A piston pushes this wedge forward between two rollers, and they close a gripper's jaws. All positions are from its rear face, with the gripper open.

- Piston: flat face, 5.98 mm pilot 1.5 mm long, then an M5 stud ending at z = 9.
- Guide: a plain bush, 10 mm bore, from z = 14 to 20. A keyway 10.4 x 8.2 mm follows, up to z = 22.2 at the stem's radius, with the 8.2 mm square to the rollers' plane.
- Rollers: 7 mm diameter, 6 mm wide, centres at x = ±4.27, z = 29.5. After 11.5 mm of stroke they stand at x = ±7.5, z = 17.5 on the wedge.

Each roller presses with 272 N, rarely 545 N, for a million greased cycles. The wedge enters from the front and must stay captive with the cylinder off. Air must pass along it. 1,000 a year.

The two roller positions set the ramps: 3.23 mm outward over 12.0 mm along is 15°. Flat ramps give each roller line contact. With 545 N on about 5.4 mm the pressure is some 1,030 MPa, so the wedge is 16MnCr5, case-hardened, with stem and ramps ground afterward.

The round stem is finished to 9.98 mm, a running fit in the bush. Two flats, 8 mm apart, run in the keyway and keep the ramps facing the rollers. They also leave the air its path through the bush.

The flats stop at z = 23. Beyond that the full round cannot pass the 8.2 mm keyway, so the wedge can slip back only about 0.8 mm when the cylinder is off.

The pilot bore and M5 thread enter from the rear. The drilling ends at about z = 13, just short of where the ramps begin to thin the stem. The thread is masked during hardening, so it stays tough.

The part in CadQuery (millimetres):

```python
"""Wedge."""

from math import cos, radians, sin, tan
import cadquery as cq

BREAK = 0.3  # chamfer of edges and lead-ins
SHANK_L = 33.5
STUB_L = 7.5
FLOOR_Z = 9.3
BARREL_L = STUB_L + SHANK_L
PIVOT_X, PIVOT_Z = 8.5, 28
LAND = 0.8
SEAL_GROOVE_W = 2.8
RING_GROOVE_W = 2.5
NECK_L = 6
PILOT_D = 6
STUD_D = 5
STUD_PITCH = 0.8
SEAL_GROOVE_END = LAND + SEAL_GROOVE_W
RING_GROOVE_Z = SEAL_GROOVE_END + LAND
PISTON_L = RING_GROOVE_Z + RING_GROOVE_W + LAND
NECK_Z = PISTON_L + NECK_L
JAW_SWING = 11  # degrees from open until the teeth meet, parallel
ROLLER_X, ROLLER_Z = -1, -17
ROLLER_D = 7
DRILL_POINT = 118
STEM_D, WEDGE_ANGLE, WEDGE_TIP_W = 9.98, 15, 1.1  # runs in the guide bush; slope of each ramp
FLATS_W, FLATS_L = 8, 23  # the flats run in the keyway; their ends keep the piston captive when the barrel is off
WEDGE_PILOT_L, WEDGE_THREAD_L, WEDGE_DRILL_L = 2, 10.2, 11.8


def swung(x, z):
    """A point of the jaw, from its pivot, when the jaw stands open."""
    a = radians(JAW_SWING)
    return x * cos(a) + z * sin(a), z * cos(a) - x * sin(a)


def point_length(d):
    """Length of a twist drill's point."""
    return d / 2 / tan(radians(DRILL_POINT / 2))


PIVOT_AT = BARREL_L + PIVOT_Z
PISTON_AT = FLOOR_Z
WEDGE_AT = PISTON_AT + NECK_Z
ROLLER_AT_X, ROLLER_AT_Z = (a + b for a, b in zip((PIVOT_X, PIVOT_AT), swung(ROLLER_X, ROLLER_Z)))
WEDGE_SLOPE = tan(radians(WEDGE_ANGLE))
APEX_L = ROLLER_AT_Z - WEDGE_AT + (ROLLER_AT_X - ROLLER_D / 2 / cos(radians(WEDGE_ANGLE))) / WEDGE_SLOPE
WEDGE_L = APEX_L - WEDGE_TIP_W / 2 / WEDGE_SLOPE

core = STUD_D - STUD_PITCH
wedge = cq.Workplane("XY").circle(STEM_D / 2).extrude(WEDGE_L).faces("<Z").edges().chamfer(BREAK)

# Two flat ramps, on which the rollers bear along a line
ramp = (
    cq.Workplane("XZ")
    .polyline([(0, APEX_L), (STEM_D, APEX_L - STEM_D / WEDGE_SLOPE), (STEM_D, APEX_L)])
    .close()
    .extrude(STEM_D, both=True)
)
wedge = wedge.cut(ramp).cut(ramp.mirror("YZ"))

# Two flats, which keep the ramps toward the rollers; the wedge enters its keyway in no other way
flats = (
    cq.Workplane("XY")
    .pushPoints([(0, -(FLATS_W + STEM_D) / 2), (0, (FLATS_W + STEM_D) / 2)])
    .rect(STEM_D, STEM_D)
    .extrude(FLATS_L)
)
wedge = wedge.cut(flats)

# Lead-ins of the flats
lead_in = (
    cq.Workplane("YZ")
    .polyline([(FLATS_W / 2 - BREAK, 0), (FLATS_W / 2, 0), (FLATS_W / 2, BREAK)])
    .close()
    .extrude(STEM_D, both=True)
)
wedge = wedge.cut(lead_in).cut(lead_in.mirror("XZ"))

# Pilot bore and M5 thread for the piston's stud
bore = (
    cq.Workplane("XZ")
    .polyline([
        (0, 0), (PILOT_D / 2 + BREAK, 0), (PILOT_D / 2, BREAK), (PILOT_D / 2, WEDGE_PILOT_L),
        (STUD_D / 2, WEDGE_PILOT_L), (STUD_D / 2, WEDGE_THREAD_L), (core / 2, WEDGE_THREAD_L),
        (core / 2, WEDGE_DRILL_L), (0, WEDGE_DRILL_L + point_length(core)),
    ])
    .close()
    .revolve(360, (0, 0, 0), (0, 1, 0))
)
wedge = wedge.cut(bore)

result = wedge
```
